The hollow leg of a rover's wheel drive is open at its foot, close above the soil. It needs a lid that keeps stubble and stones off the belt inside.

1. The foot is a flat face that looks down, 135 mm above the ground. It spans x = ±63 along the rover, and 62 to 121 mm inboard of the wheel's mid-plane.
2. The opening in it spans x = ±49 and 72 to 104 mm inboard.
3. Two M5 threads, 10 mm deep, stand at x = ±56, 108 mm inboard.
4. Water that gets into the leg must run out again.
5. At least 110 mm must stay free above the soil, screw heads included.
6. It is knocked by stubble and taken off with a hand key.

The lid carries no drive load, only knocks, and a broken one should be quick to replace. Printed PETG suits that.

It is a flat plate of 126 by 59 mm that covers the whole foot face, so no edge of the opening is left for stubble to catch. At 8 mm thick it leaves an M5 × 16 screw 8 mm of thread in the leg. With the 5 mm screw heads it hangs 13 mm below the foot, which keeps 122 mm above the soil.

One 4 mm hole, 84 mm inboard on the centre line, lies inside the opening and drains the leg. It is small enough to keep most stones out. The two screw holes are 5.5 mm, and the corners have a 3 mm radius.

The part in build123d (millimetres):

```python
"""Leg cap. Closes the leg's foot; X along the rover, Y inboard from the wheel's mid-plane, Z down from the foot face."""

from math import acos, sin, tan
from build123d import *

LEG_HALF = 63
LEG_WALL = 14
LEG_PLATE_V = 62
LEG_V = 72
LEG_FACE_V = 121
WALL_X = LEG_HALF - LEG_WALL / 2
CLEAR = {3: 3.4, 4: 4.5, 5: 5.5, 6: 6.6, 8: 9, 10: 11}
CUT = Mode.SUBTRACT


def rounded(corners):
    """A face through corners (x, y) or (x, y, radius)."""
    arcs = []
    for before, here, after in zip(corners[-1:] + corners[:-1], corners, corners[1:] + corners[:1]):
        p, r = Vector(*here[:2]), here[2] if len(here) > 2 else 0
        a, b = (Vector(*before[:2]) - p).normalized(), (Vector(*after[:2]) - p).normalized()
        half = acos(a.dot(b)) / 2
        arcs.append([p + a * (r / tan(half)), p + (a + b).normalized() * (r / sin(half) - r), p + b * (r / tan(half))] if r else [p])
    return joined(arcs)


def joined(arcs):
    """A face from three-point arcs and single points, with lines between them."""
    edges = []
    for arc, following in zip(arcs, arcs[1:] + arcs[:1]):
        edges += [Edge.make_three_point_arc(*arc)] if len(arc) > 1 else []
        edges += [Edge.make_line(arc[-1], following[0])] if (arc[-1] - following[0]).length > 1e-6 else []
    face = Face(Wire(edges))
    return face if face.normal_at().Z > 0 else -face


def oblong(xs, ys, radius=0):
    return rounded([(xs[0], ys[0], radius), (xs[1], ys[0], radius), (xs[1], ys[1], radius), (xs[0], ys[1], radius)])


def both(half):
    return -half, half


def circles(points, d):
    """Round holes in a sketch."""
    with Locations(*points):
        Circle(d / 2, mode=CUT)


LEG_MIDDLE_V = 108

with BuildPart() as p:
    with BuildSketch():
        add(oblong(both(LEG_HALF), (LEG_PLATE_V, LEG_FACE_V), 3))
        circles([(s * WALL_X, LEG_MIDDLE_V) for s in (-1, 1)], CLEAR[5])
        circles([(0, LEG_V + 12)], 4)
    extrude(amount=8)

result = p.part
```
